- Joins the top of a landing leg to the underside of a drone's hub.
- Datum: where the leg's axis meets the hub plate's underside; x outward.
- Hub plate: level, 3 mm thick, with 4.5 mm holes at (±14, ±15) for M4 x 10 screws from above, and at one leg an 8 mm hole at the datum.
- Leg: 25 mm tube with a 13 mm bore, leaning 23° outward as it goes down. Its end sits 12 mm down its axis. It must come out for repair.
- A 1.5 mm aerial lead runs from the hub into one leg.
- Battery box: its lid is 45 mm below the plate and its side 2 mm outward of the datum.
- Hard landing: about 1 kN up through each leg.
- Flight: the battery box, the landing gear and up to 35 kg of cargo hang from the four legs, about 65 kg in all, or 160 N down each leg.
- Wet grass, dust. 240 a year.

The 23° lean is built into the part, so the leg's end stays square and the hub plate flat. The foot is a 52 x 42 mm block cut off at 23° on top, which makes it 8 mm thick at one edge and 30 mm at the other. It takes four M4 threads 9 mm deep, square to the plate.

A round boss 30 mm across runs 35 mm down the leg's axis. With the bore carried on into the foot, 42 mm of leg is held. The boss is slit from its mouth by a 3 mm saw, and one M4 screw through an outward lug closes it, so a bent leg can be released. In flight this screw alone keeps the leg from sliding out. Tightened to 2 N m it pulls 2 / (0.2 x 0.004) = 2.5 kN, and with a friction of 0.15 on both halves of the bore the boss grips with about 2 x 0.15 x 2.5 kN = 750 N, against 160 / cos 23° = 174 N along the leg. The screw needs that torque, and threadlocker. The boss passes the edge of the battery box's lid with only about 0.7 mm to spare.

An 8 mm hole on the axis lets the aerial lead through. Milling from 6061 bar suits 240 a year; the slanted face is cut on an angle plate.

The model, in CadQuery:

```python
"""Leg socket. The origin is the datum, but z runs up along the leg's axis, so x rises outward at 23 degrees to the hub plate."""

import math
import cadquery as cq

LEAD_IN = 0.5
PITCH = {3: 0.5, 4: 0.7, 5: 0.8, 6: 1, 8: 1.25}  # ISO 261 coarse
CLEAR = {3: 3.4, 4: 4.5, 5: 5.5, 6: 6.6}  # ISO 273 medium
SLIT_W = 3
SPLAY = 23
STRUT_D = 25
BOSS_D, BOSS_L, BOSS_LUG, BOSS_LUG_W, BOSS_FILLET = 30, 35, 25, 17, 4.2
BOSS_SAW, BOSS_SAW_IN, BOSS_SAW_DOWN = 50, 5, 10
BOSS_SCREW_Y, BOSS_SCREW_DOWN = 20, 9
SOCKET_SIZE, SOCKET_T, SOCKET_SEAT, SOCKET_WAY = (52, 42), 19, 12, 8
SOCKET_SCREWS, SOCKET_THREAD = [(x, y) for x in (-14, 14) for y in (-15, 15)], 9


def turned(profile):
    """The solid of revolution of (diameter, z) points about z."""
    return (
        cq.Workplane("XZ")
        .polyline([(d / 2, z) for d, z in profile])
        .close()
        .revolve(360, (0, 0), (0, 1))
    )


def tap_drill(m):
    return round(m - PITCH[m] + 0.01, 1)


def tapped(m, depth):
    """A blind thread down from z = 0, drilled three pitches deeper."""
    core, deep = tap_drill(m), depth + 3 * PITCH[m]
    return turned([(0, 0), (m, 0), (m, -depth), (core, -depth), (core, -deep), (0, -deep - 0.3 * core)])


def bore(d, depth, lead=LEAD_IN):
    """A flat-bottomed bore down from z = 0, with its lead-in."""
    return turned([(0, 0), (d + 2 * lead, 0), (d, -lead), (d, -depth), (0, -depth)])


BOSS_SAW_Y = (STRUT_D + BOSS_SAW) / 2 - BOSS_SAW_IN


def clamp_boss():
    """A slit socket for a strut, standing on z = 0, with its lug toward +y."""
    lug = cq.Workplane("XY").box(BOSS_LUG_W, BOSS_LUG, BOSS_L, centered=(True, False, False))
    corner_y = math.sqrt(BOSS_D ** 2 - BOSS_LUG_W ** 2) / 2
    saw = (
        cq.Workplane("YZ")
        .center(BOSS_SAW_Y, BOSS_L)
        .slot2D(2 * BOSS_SAW_DOWN + BOSS_SAW, BOSS_SAW, 90)
        .extrude(SLIT_W / 2, both=True)
    )
    screw = cq.Workplane("YZ", origin=(0, BOSS_SCREW_Y, BOSS_L - BOSS_SCREW_DOWN))
    return (
        cq.Workplane("XY")
        .circle(BOSS_D / 2)
        .extrude(BOSS_L)
        .union(lug)
        .edges("|Z")
        .edges(cq.selectors.BoxSelector((-BOSS_LUG_W, corner_y - 1, 0), (BOSS_LUG_W, corner_y + 1, BOSS_L)))
        .fillet(BOSS_FILLET)
        .cut(saw)
        .cut(screw.circle(4 / 2).extrude(BOSS_D, both=True))
        .cut(screw.circle(CLEAR[4] / 2).extrude(BOSS_D))
    )


LEVEL = cq.Plane.XY().rotated((0, SPLAY, 0))  # level axes, seen from a fitting

# hanging, lug outward
socket_boss = (
    clamp_boss()
    .rotate((0, 0, 0), (1, 0, 0), 180)
    .rotate((0, 0, 0), (0, 0, 1), 90)
    .translate((0, 0, -SOCKET_T))
)
strut_bore = (
    bore(STRUT_D, SOCKET_T + BOSS_L - SOCKET_SEAT)
    .rotate((0, 0, 0), (1, 0, 0), 180)
    .translate((0, 0, -(SOCKET_T + BOSS_L)))
)
way = (
    cq.Workplane("XY", origin=(0, 0, -(SOCKET_T + BOSS_L)))
    .circle(SOCKET_WAY / 2)
    .extrude(2 * SOCKET_T + BOSS_L)
)
thread = tapped(4, SOCKET_THREAD).val()
screws = cq.Workplane(LEVEL).pushPoints(SOCKET_SCREWS).eachpoint(lambda loc: thread.moved(loc), True)

socket = (
    cq.Workplane("XY", origin=(0, 0, -SOCKET_T))
    .rect(*SOCKET_SIZE)
    .extrude(2 * SOCKET_T)
    .edges("|Z")
    .fillet(5)
    .cut(cq.Workplane(LEVEL).rect(100, 100).extrude(50))
    .union(socket_boss)
    .cut(strut_bore)
    .cut(way)
    .cut(screws)
)

result = socket
```
